Please design the front cover of a 1U cable manager, 20,000 a year. It hides the cords and the rack screws, so it is as wide as the rack panel, 482.6 mm. The units above and below begin 22.2 mm from its centre, which is the datum.

Four plastic clips carry it: on the upper edge at -133.35 and +88.9 mm, on the lower at -88.9 and +133.35. Each clip grips 2 mm of thickness. Its 20 mm wide bridge crosses the edge and needs a floor 16 mm from the centreline, with corners up to R1. Its barb, 8 mm wide, stands 1 mm out from the back of the clip's front pad and catches outward, 3.25 to 6.25 mm from the centreline.

Closed, the cover can be pushed with 50 N anywhere. Ten pairs of rests, one above and one below the middle, 10 mm wide, stand 0.5 mm behind it at 44.45 mm pitch, the last at ±200 mm. Indoors, handled daily, black.

A flat plate of DC01 steel does this job. The clips set the thickness at 2 mm, and the worst push is at the end, 36 mm beyond the last rest: 50 x 36 / 25.3 mm³ = 71 MPa, well under the yield of about 200.

The height is 38 mm, which leaves 3.2 mm to each neighbouring unit. The outer corners are R5, since hands meet them.

Each clip gets a notch 20.4 mm wide and 3 mm deep, which locates its bridge with room for powder coat, and a 10 x 4 mm window for its barb. Corners in both are R1, so that the punches have no sharp corners. The pattern is the same when the plate is turned half round, so it has no wrong way up.

The windows lie 9.5 mm inside the notches. That leaves enough tool wall to pierce and blank in one stroke of a compound die. The burr goes to the rear; a brush breaks the edges before the textured powder coat.

The part in CadQuery (millimetres):

```python
"""Cover."""

import cadquery as cq

WIDTH = 482.6
COVER_T = 2
NOTCH_R = 0.8
COAT = 0.1  # only a margin for picking the edges at the notches' mouths; NOTCH_W already has room for the coat
COVER_H = 38
COVER_R = 5
NOTCH_W, NOTCH_D = 20.4, 3  # under the clips, which they locate
WINDOW_W, WINDOW_H, WINDOW_Z = 10, 4, 4.5  # under the clips, for their barbs
PITCH = 44.45
STRIP_L = 442
CLIP_X = [-3 * PITCH, 2 * PITCH]  # on the upper edge; the lower edge is the same, turned over
CLIP_AT = sorted([(side * x, side) for x in CLIP_X for side in (1, -1)], key=lambda at: (-at[1], at[0]))

cover = cq.Workplane("XZ").rect(WIDTH, COVER_H).extrude(COVER_T).edges("|Y").fillet(COVER_R)

# A notch and a window under each clip
notches = (
    cq.Workplane("XZ")
    .pushPoints([(x, side * COVER_H / 2) for x, side in CLIP_AT])
    .rect(NOTCH_W, 2 * NOTCH_D)
    .extrude(COVER_T)
    .edges("|Y")
    .fillet(COVER_T / 2)
)
windows = (
    cq.Workplane("XZ")
    .pushPoints([(x, side * WINDOW_Z) for x, side in CLIP_AT])
    .rect(WINDOW_W, WINDOW_H)
    .extrude(COVER_T)
    .edges("|Y")
    .fillet(COVER_T / 2)
)
cover = cover.cut(notches).cut(windows)

cover = (
    cover.edges("|Y")
    .filter(lambda e: abs(e.Center().z) > COVER_H / 2 - COAT and abs(e.Center().x) < STRIP_L / 2)
    .fillet(NOTCH_R)
)

result = cover
```
